This mount carries a drone's rotor motor and closes the top of its housing. Datum: the motor's seat, on the shaft's axis.

- Motor: 51 mm across, with four M3 threads, 4 mm deep, on a 25 mm circle. It needs air from below, through four round openings in its base, 17 mm across and centred 18 mm from the axis, midway between the threads.
- Underneath, a metal cradle bears on it with a bar 33 x 8 mm, 6 mm thick. Two M3 x 12 screws pass through bar and mount into the motor; two M3 x 6 screws hold the mount alone.
- Housing: 56.6 mm outside, ending 8.5 mm below the datum; its 52.2 mm spigot rises to 2.7 mm below. Four M2 countersunk screws hold it from outside, 5.8 mm below the datum, midway between the motor's screws.
- Three motor wires pass down through a rubber grommet for an 8 mm hole in a 1.5 mm panel, with 12 mm flanges, 1.8 mm thick.
- Full thrust 22 N, peak torque 0.4 N m, motor heat.
- 200 a year.

The mount is clamped between motor and cradle, so thrust passes straight through it. What matters is that it is flat, true to the shaft and carries heat away. I turn it from 6061-T6 bar as a shallow cup, with its holes milled and drilled afterwards, and anodise it.

The floor is 2.5 mm thick. Both screw lengths then reach 3.5 mm into the motor's 4 mm threads and cannot bottom. The skirt is 56.5 mm outside and 52.5 mm inside. It slips over the spigot with 0.3 mm of play, and its 2 mm wall takes the four M2 countersinks.

Four 8 mm holes on a 16 mm radius, between the motor's screws, let air through. Each is counterbored to 14 mm, which leaves the 1.5 mm panel that the grommet needs and room round its flange. The counterbore is 1 mm deep, so the flange stands 0.8 mm above the seat, inside the opening in the motor's base. As all four are alike, the wires can use whichever is nearest.

The part in CadQuery (millimetres):

```python
"""Motor mount."""

import cadquery as cq

GROOVE_DEPTH = 0.3
CLEAR = {2: 2.4, 2.2: 2.6, 2.5: 2.9, 3: 3.4}  # clearance holes
FLUSH_HEAD = 4.5
LEAD_IN = 0.3
MOUNT_Z, MOUNT_D, MOUNT_BORE, MOUNT_T, MOUNT_H, MOUNT_SCREW_Z = 69, 56.5, 52.5, 2.5, 8.5, 63.2
MOUNT_EDGE, MOUNT_GROOVE = 1.2, (2.2, 0.5)  # the groove: from the top, width
MOUNT_HOLE, MOUNT_VENT_R = 10, 16
GROMMET_HOLE = 8
GROMMET_T = 1.5
GROMMET_ROOM = 14
MOTOR_PCD = 25


def countersink(origin, depth, d=CLEAR[2], head=FLUSH_HEAD):
    """The cutter of a flush screw that enters at origin, its head towards +x."""
    return (
        cq.Workplane("XY", origin=origin)
        .polyline([(-depth, 0), (-depth, d / 2), ((d - head) / 2, d / 2), (0.5, head / 2 + 0.5), (0.5, 0)])
        .close()
        .revolve(360, (0, 0, 0), (1, 0, 0))
    )


r, skirt, groove = MOUNT_D / 2, MOUNT_BORE / 2, (-MOUNT_GROOVE[0], -sum(MOUNT_GROOVE))
mount = (
    cq.Workplane("XZ")
    .polyline([
        (MOUNT_HOLE / 2, 0), (r - MOUNT_EDGE, 0), (r, -MOUNT_EDGE),
        (r, groove[0]), (r - GROOVE_DEPTH, groove[0]), (r - GROOVE_DEPTH, groove[1]), (r, groove[1]), (r, -MOUNT_H),
        (skirt + LEAD_IN, -MOUNT_H), (skirt, LEAD_IN - MOUNT_H),
        (skirt, -MOUNT_T), (MOUNT_HOLE / 2, -MOUNT_T),
    ])
    .close()
    .revolve(360, (0, 0, 0), (0, 1, 0))
    .copyWorkplane(cq.Workplane("XY"))
    .polarArray(MOTOR_PCD / 2, 0, 360, 4)
    .hole(CLEAR[3], MOUNT_T)
    .copyWorkplane(cq.Workplane("XY"))
    .polarArray(MOUNT_VENT_R, 45, 360, 4)
    .cboreHole(GROMMET_HOLE, GROMMET_ROOM, MOUNT_T - GROMMET_T, MOUNT_T)  # vents; any of them takes the grommet
)

screw = countersink((r, 0, MOUNT_SCREW_Z - MOUNT_Z), 3)
for a in (45, 135, 225, 315):
    mount = mount.cut(screw.rotate((0, 0, 0), (0, 0, 1), a))

result = mount
```
